- Turned by a reducer through 128°, it draws a rod by 36 mm to tension the knee spring of an exoskeleton.
- Datum: reducer's output face, on its axis; depths run away from the reducer.
- Reducer: 62 mm bore for centring; eight M4 threads, 10 deep, on R38, first at 22.5°.
- Rod's eye: 12 mm thick, mid-plane at depth 17, with a 14 mm bush. It runs on an axis 20 mm from the datum and is kept on by an 18 mm washer and an M5×10 screw. Its shank and the rod sweep across this part's face.
- Position sensor: pinion of module 1, 46 teeth, axis 67 mm away, depth 0.5 to 5.5.
- Load at the eye: 2.9 kN standing, 4.6 kN peak.
- Quantity: four a year.

One milled piece does three jobs: crank, pin and sensor gear. The sensor's centre distance asks for 88 teeth, and they are hobbed on the rim of the disc.

The disc is 10.5 mm thick, which leaves the eye 0.5 mm of clearance. Nothing may stand proud on that side, so the M4 heads sink into counterbores 4.5 mm deep with 6 mm of metal under them. A spigot 1.5 mm high centres the crank in the reducer.

The pin is 14 mm thick and 12.7 mm long. At 4.6 kN its root bends with 4.6 kN × 6.5 mm = 30 N m, or 111 MPa. That is well below yield, but the root is a sharp corner and needs a fatigue test. An M5 thread in its end takes the washer's screw.

A pin in one piece with the disc can't work loose. The price is a bare aluminium running surface under 27 MPa, which should be checked for wear at each service.

The model, in CadQuery:

```python
"""Crank. z = 0 lies on the reducer's output, and depths run toward -z; the teeth on its rim turn a potentiometer."""

import math
import cadquery as cq

PITCH = {3: 0.5, 4: 0.7, 5: 0.8, 6: 1, 8: 1.25}
CLEAR = {3: 3.4, 4: 4.5, 5: 5.5, 6: 6.6, 8: 9}
COUNTERBORE = {4: (8, 4.5), 5: (9.5, 5.5), 6: (11, 6.5)}
LEAD_IN, LONG_LEAD_IN = 0.4, 1
FIT = 0.03
REDUCER_BORE_R = 31
OUTPUT_CIRCLE, OUTPUT_ANGLES = 38, [22.5 + 45 * k for k in range(8)]
KNEE_TEETH = (88, 46)
BACKLASH = 0.1
CRANK_R = 20
CRANK_T = 10.5
CRANK_PIN = 14
CRANK_PIN_L = 12.7


def polar(radius, angles, centre=(0, 0)):
    """Places on a circle; angles run from +y toward +x."""
    return [(centre[0] + radius * math.sin(math.radians(a)), centre[1] + radius * math.cos(math.radians(a))) for a in angles]


def under(z):
    """A face that looks down; its y is the part's, its x runs the other way."""
    return cq.Workplane(cq.Plane(origin=(0, 0, z), xDir=(-1, 0, 0), normal=(0, 0, -1)))


def gear_outline(teeth):
    """Involute teeth of module 1 and 20 degrees; one tooth points along +x."""
    pressure = math.radians(20)
    base, root, tip = teeth / 2 * math.cos(pressure), teeth / 2 - 1.25, teeth / 2 + 1

    def flank(k, radius, way):
        roll = math.acos(min(base / radius, 1))
        half = (math.pi / 2 - BACKLASH) / teeth + math.tan(pressure) - pressure - math.tan(roll) + roll
        angle = 2 * math.pi * k / teeth + way * half
        return radius * math.cos(angle), radius * math.sin(angle)

    outline = cq.Workplane("XY").moveTo(*flank(0, root, -1))
    for k in range(teeth):
        rise, fall = ([flank(k, r, way) for r in (root, teeth / 2, tip)] for way in (-1, 1))
        outline = (
            outline.threePointArc(rise[1], rise[2])
            .lineTo(*fall[2])
            .threePointArc(fall[1], fall[0])
            .lineTo(*flank(k + 1, root, -1))
        )
    return outline.close()


pin, length = [(0, CRANK_R)], CRANK_PIN_L

boss = (
    cq.Workplane("XY")
    .circle(REDUCER_BORE_R - FIT / 2)
    .extrude(1.5)
    .faces(">Z")
    .edges()
    .chamfer(LEAD_IN)
)
crank_pin = (
    under(-CRANK_T)
    .pushPoints(pin)
    .circle((CRANK_PIN - FIT) / 2)
    .extrude(length)
    .faces("<Z")
    .edges()
    .chamfer(LONG_LEAD_IN)
)

result = (
    gear_outline(KNEE_TEETH[0])
    .extrude(-CRANK_T)
    .union(boss)
    .union(crank_pin)
    .copyWorkplane(under(-CRANK_T))
    .pushPoints(polar(OUTPUT_CIRCLE, OUTPUT_ANGLES))
    .cboreHole(CLEAR[4], 7.5, COUNTERBORE[4][1])
    .copyWorkplane(under(-CRANK_T - length))
    .pushPoints(pin)
    .hole(5, 10)
    .pushPoints(pin)
    .hole(5 - PITCH[5], 10 + 3 * PITCH[5])
)
```
